Needed: a holder for the bolt that stops the table of an air slide on its way home. Sizes in mm from the body's centre line (port side minus), mounting base and rear face.
- Body's rear face: 21 high, from -27.5 to 24. M4 threads at -22 and 0, each at 5.5 and 15.5 up, with 6.7 of full thread.
- Bolt: M8 × 1, parallel to the travel, at -23.5 and 30 up. Its end stands 1 behind the rear face at full stroke, and a lock nut, 12 across flats, sits at the back.
- The table comes to 1 short of the rear face, so nothing may stand forward of it.
- Switches slide in from behind, between 19 and 24.
- Room: 42 up, nothing below the base.
- Load: 511 N along the bolt, to the rear.
- 3,000 a year, indoors.

The bolt stands 9 mm above the body, so the bracket is an L-shaped plate: a foot on the rear face and an arm that rises behind the table. The foot ends at 4.5 mm, well short of the switches.

The plate is 8 mm thick. At full stroke the bolt starts 1 mm inside it, which still leaves seven turns of thread. The arm is 12 mm wide, as wide as the nut's flats. Over the 9.5 mm from bolt to foot the load bends it at 511 × 9.5/(12 × 8²/6) = 38 MPa, and a 4.5 mm radius eases the inner corner.

The bracket tries to tip off over its lower edge. If the two screws below the arm took it all, the upper one would see about 920 N, against some 2,500 N of clamping at 2 N m.

Flat, with all its holes parallel, it is milled from 6061-T6 bar and anodised. Counterbores just hide the M4 heads.

The model, in OpenSCAD:

```openscad
// Rear bracket.

$fn = 96;

EDGE = 0.3;  // broken edges and hole mouths
CLEAR = 4.5;
COUNTERBORE = 7.5;
SUNK = 4.3;  // counterbore that just hides an M4 head
REBATE_Y = 20.5;
REAR_X = [-29.5, 4.5];
REAR_Y = [0.5, 37];
REAR_T = 8;
REAR_ARM_X = -17.5;
BRACKET_R = 4.5;
REAR_SCREWS = [for (x = [-22, 0], y = [5.5, 15.5]) [x, y]];  // M4
REAR_BOLT = [-23.5, 30];
BOLT_D = 8;
eps = 0.01;

// A hole down from the origin, with a 45 degree chamfer at its mouth.
module bored(d, depth, chamfer_to = 0) {
    translate([0, 0, -depth])
        cylinder(d = d, h = depth + eps);
    if (chamfer_to > 0) {
        deep = chamfer_to / 2 - d / 4;
        translate([0, 0, -deep])
            cylinder(r1 = d / 4, r2 = chamfer_to / 2 + eps, h = deep + eps);
    }
}

module counterbored(sunk, through) {
    bored(CLEAR, through);
    bored(COUNTERBORE, sunk, COUNTERBORE + EDGE);
}

// A rectangle with chamfered corners.
module bar_outline(size) {
    hull() {
        translate([EDGE, 0])
            square([size.x - 2 * EDGE, size.y]);
        translate([0, EDGE])
            square([size.x, size.y - 2 * EDGE]);
    }
}

// A bar with the outlines of both end faces chamfered too.
module bar(size) {
    hull() {
        translate([0, 0, EDGE])
            linear_extrude(REAR_T - 2 * EDGE)
                bar_outline(size);
        linear_extrude(REAR_T)
            offset(delta = -EDGE)
                bar_outline(size);
    }
}

// The fillet in the inner corner, with its end edges chamfered.
module inner_fillet() {
    overlap = 1;
    difference() {
        translate([REAR_ARM_X - overlap, REBATE_Y - overlap, 0])
            cube([BRACKET_R + overlap, BRACKET_R + overlap, REAR_T]);
        translate([REAR_ARM_X + BRACKET_R, REBATE_Y + BRACKET_R, 0]) {
            translate([0, 0, -eps])
                cylinder(r = BRACKET_R, h = REAR_T + 2 * eps);
            translate([0, 0, -eps])
                cylinder(r1 = BRACKET_R + EDGE + eps, r2 = BRACKET_R, h = EDGE + eps);
            translate([0, 0, REAR_T - EDGE])
                cylinder(r1 = BRACKET_R, r2 = BRACKET_R + EDGE + eps, h = EDGE + eps);
        }
    }
}

module blank() {
    translate([REAR_X[0], REAR_Y[0], 0]) {
        bar([REAR_X[1] - REAR_X[0], REBATE_Y - REAR_Y[0]]);
        bar([REAR_ARM_X - REAR_X[0], REAR_Y[1] - REAR_Y[0]]);
    }
    inner_fillet();
}

difference() {
    blank();
    for (p = REAR_SCREWS)
        translate([p.x, p.y, REAR_T])
            counterbored(SUNK, REAR_T + eps);
    translate([REAR_BOLT.x, REAR_BOLT.y, 0]) {
        mirror([0, 0, 1])
            bored(BOLT_D, REAR_T + eps, BOLT_D + 2 * EDGE);
        translate([0, 0, REAR_T])
            bored(BOLT_D, REAR_T + eps, BOLT_D + 2 * EDGE);
    }
}
```
